- What it does: carries the blades and bristles of a robot vacuum's main roller, and turns them.
- Datum: the roller's axis and the middle of its length, in millimetres.
- Three rubber blades, 1.5 × 12 × 156, with their outer edge at radius 18.5.
- Three bristle strips between them, with a backing 2.4 thick, 3.5 high and 156 long. The backing's inner edge lies at radius 6.5.
- Driven end: a tapered hexagon enters from x = 79 to 73, 6.45 across flats at 79 and 6.33 at its tip. It must slip in and out by hand.
- Idle end: a bearing stub with a tapered hexagon 8 long, 6.7 across flats at its shoulder and 6.53 at its tip, is pressed in.
- Room: an opening 159 long, under a hood of radius 20.
- Torque 0.06 N m, 0.25 at a jam; 1,200 rpm.
- Dust, hair, some damp.
- Needed: 60,000 a year.

Everything this core carries runs straight from end to end, so one constant section does the whole job. I extrude it in ABS and saw it to 158 mm, which leaves 1 mm free in the opening.

Moulding loses here. Drawn from one end with 0.6° of draft, a bore 158 mm long would widen by 3.3 mm across, and one end would no longer grip its hexagon.

The section is 20 mm across. Six grooves go down to radius 6.5, three 1.7 mm wide for the blades and three 2.6 mm for the bristle strips, in turns. Blades and strips are glued in, so each groove is 0.2 mm wider than what it takes. Grooves of 1.5 and 2.4 mm would leave no room for glue, and one that came out 0.1 mm narrow wouldn't let a strip's stiff backing in.

The bore is a hexagon 6.65 mm across flats: 0.2 to 0.32 loose on the drive, so the roller slides off for cleaning. On the brief's stub it is 0.05 tight at the shoulder and loose beyond the first 2.4 mm. An extruded bore strays by about 0.1 either way, so that stub can fall out. I ask the stub's designer to take its hexagon down to 6.5 at the shoulder, which still enters the narrowest bore, and to put a crush rib on each flat, 6.9 across opposite ribs; they are still 0.15 tight in the widest bore. The core's bore suits that stub as it is. At least 2.6 mm of wall remains between the bore and the grooves.

CAD program (CadQuery, mm):

```python
"""Roller core. Its axis, along which the brief counts x, is z here; both ends are alike."""

import math

import cadquery as cq

HEX = 6.5
ROLLER_HALF = 79
CORE_D = 20

GROOVE_FLOOR, BLADE_T, BRISTLE_T = 6.5, 1.5, 2.4
GLUE = 0.1  # room on each side of a blade or strip, for glue and the scatter of extrusion


def grooves(width, start=0):
    """Cutters for three grooves round the core, the first at the angle start."""
    return (
        cq.Workplane("XY", origin=(0, 0, -ROLLER_HALF))
        .polarArray((GROOVE_FLOOR + CORE_D) / 2, start, 360, 3)
        .rect(CORE_D - GROOVE_FLOOR, width)
        .extrude(2 * ROLLER_HALF)
    )


def roller_core():
    """Six grooves round a hexagonal bore: blades and bristle strips take turns."""
    blade, bristle = BLADE_T / 2 + GLUE, BRISTLE_T / 2 + GLUE
    return (
        cq.Workplane("XY", origin=(0, 0, -ROLLER_HALF))
        .circle(CORE_D / 2)
        .polygon(6, (HEX + 0.15) / math.cos(math.pi / 6))
        .extrude(2 * ROLLER_HALF)
        .cut(grooves(2 * blade))
        .cut(grooves(2 * bristle, 60))
    )


result = roller_core()
```
